Stiff grease clings to the wall of a pump's clear reservoir. This part travels round with the stirrer at 24 rpm, peels the grease off and keeps the level readable.
- It sits on an upright steel tang: 3 thick radially, 8 wide, 20 high, centred 68.5 from the shaft. A 3 × 8 spring pin crosses the tang radially, 14 above its foot.
- The reservoir wall has a radius of 75 at the tang's foot and 73.3 at 97 above it. Stay between 1 and 2.5 clear of it; the shaft can lean under load.
- A fixed vane reaches a radius of 56 between 29 and 65 above the tang's foot.
- Cover about 100 of the wall's height.
- Greases to NLGI 2, −20 to +60 °C.
- 4,000 pieces a year.

Plain PA6 resists grease and will not scratch the clear wall if it ever touches, and moulding gives socket, blade and rib in one shot. The blade is 97 mm high, 10 wide and 3 thick. It leans inward by 2 mm over its height to follow the tapered wall, and its leading corner runs 1.6 mm off the wall at the foot and 1.9 near the top.

A strip that thin would bend back in stiff grease, so a 2.4 mm rib stands behind it almost to the tip. At the foot a block 9 × 14 mm holds a pocket 3.2 × 8.3 and 20.5 deep, which slides over the tang. The pin passes through block and tang, in a hole drilled after moulding.

The mould parts at the flat leading face, with 1° of draft behind it, and one slide forms the pocket.

The part in CadQuery (millimetres):

```python
"""Wiper."""

import cadquery as cq

WALL, DRAFT = 3, 1
PADDLE_T = 3
TANG_W = 8
TANG_L = 20
WIPER_H = 97
WIPER_FOOT, PIN_D, PIN_Z = 9, 3, 14
WIPER_FACE = -TANG_W / 2 - WALL
drilled = True

face = cq.Plane(origin=(0, WIPER_FACE, 0), xDir=(-1, 0, 0), normal=(0, 1, 0))
blade = (
    cq.Sketch()
    .polygon([(-4.5, 0), (5.5, 0), (7.5, WIPER_H), (-2.5, WIPER_H), (-4.5, 0)])  # its tip stays 2 off the wall
    .vertices(">Y")
    .fillet(2)
)
wiper = cq.Workplane(face).placeSketch(blade).extrude(WALL, taper=DRAFT)

# Socket and rib on the trailing side
socket = (
    cq.Workplane(face)
    .center(0, (TANG_L + WALL) / 2)
    .rect(WIPER_FOOT, TANG_L + WALL)
    .extrude(-2 * WIPER_FACE, taper=DRAFT)
)
rib_h = WIPER_H - TANG_L - 4
rib = (
    cq.Workplane(face)
    .center(0, TANG_L + rib_h / 2)
    .rect(2.4, rib_h)
    .extrude(8, taper=DRAFT)
)
wiper = wiper.union(socket).union(rib)

wiper = wiper.cut(
    cq.Workplane("XY").box(PADDLE_T + 0.2, TANG_W + 0.3, TANG_L + 0.5, centered=(True, True, False))
)
if drilled:
    wiper = wiper.cut(
        cq.Workplane("YZ").center(0, PIN_Z).circle(PIN_D / 2).extrude(2 * WIPER_FOOT, both=True)
    )

result = wiper
```
